A soft surface is needed on a stainless cart shelf, to protect goods and drain their static charge into the steel. The shelf floor measures 680 x 460 mm between rails that stand 2 mm above it, and a crate must slide on over them without catching. Round pins with 25 mm feet, 42 mm tall and screwed in finger-tight from above, stand at (-207, -50), (23, -50), (207, -50) and (-92, 150) mm from the centre. It has to come out for cleaning without tools and withstand isopropanol wipes. Resistance from its surface to the steel must be below 1 gigaohm. Quantity: 400 a year.

Charge should drain steadily, not in a spark, so I use a two-layer ESD nitrile sheet: the top is 1 to 100 megaohm, and the conductive back, under 0.1 megaohm, lies directly on bare steel. It needs no glue or earthing stud, so it simply lifts off.

At 2 mm thick it is level with the rails and a crate slides across once the pins are unscrewed. The outline is 674 x 454 mm, 3 mm short of the rails all round, so it drops in flat and a fingertip can find the edge. Its corners have a 3 mm radius.

Four 27 mm holes clear the pin feet by 1 mm a side. A closer fit is too tight for rubber: over the 414 mm between the outer pins a die-cut sheet can be about 1 mm out, and 25.5 mm holes would take up only 0.5 mm, so an edge could get under a pin's foot and keep it from seating. The 27 mm holes take up 2 mm and still hold the loose sheet within 1 mm while pins are fitted.

A steel-rule die cuts outline and holes from the roll in one stroke; the rounded corners and wide webs suit it.

CAD program (FreeCAD, mm):

```python
"""Mat."""

import FreeCAD as App
import Part
from FreeCAD import Vector

LENGTH = 740
WIDTH = 520
TUBE = 30
BAY_L, BAY_W = LENGTH - 2 * TUBE, WIDTH - 2 * TUBE
MAT_T, MAT_MARGIN, MAT_CORNER, MAT_HOLE = 2, 3, 3, 27  # the holes clear the 25 mm pin feet by 1 mm a side, as die-cut rubber varies
MAT_L, MAT_W = BAY_L - 2 * MAT_MARGIN, BAY_W - 2 * MAT_MARGIN
E57_PAIR, E57_FRONT, E57_REAR = 230, 80, 120
PIN_END, PIN_ROW = 207, -50
PIN_XS = (-PIN_END, E57_PAIR - PIN_END, PIN_END)
REAR_X, REAR_Y = E57_PAIR / 2 - PIN_END, PIN_ROW + E57_FRONT + E57_REAR  # the fourth pin: midway between the first two, 200 mm behind them
SEATS = [*((x, PIN_ROW) for x in PIN_XS), (REAR_X, REAR_Y)]

mat = Part.makeBox(MAT_L, MAT_W, MAT_T, Vector(-MAT_L / 2, -MAT_W / 2, 0))
corners = [e for e in mat.Edges if abs(e.Length - MAT_T) < 1e-6]
mat = mat.makeFillet(MAT_CORNER, corners)

holes = [Part.makeCylinder(MAT_HOLE / 2, MAT_T + 2, Vector(x, y, -1)) for x, y in SEATS]
mat = mat.cut(holes)

result = mat
Part.show(result)
```
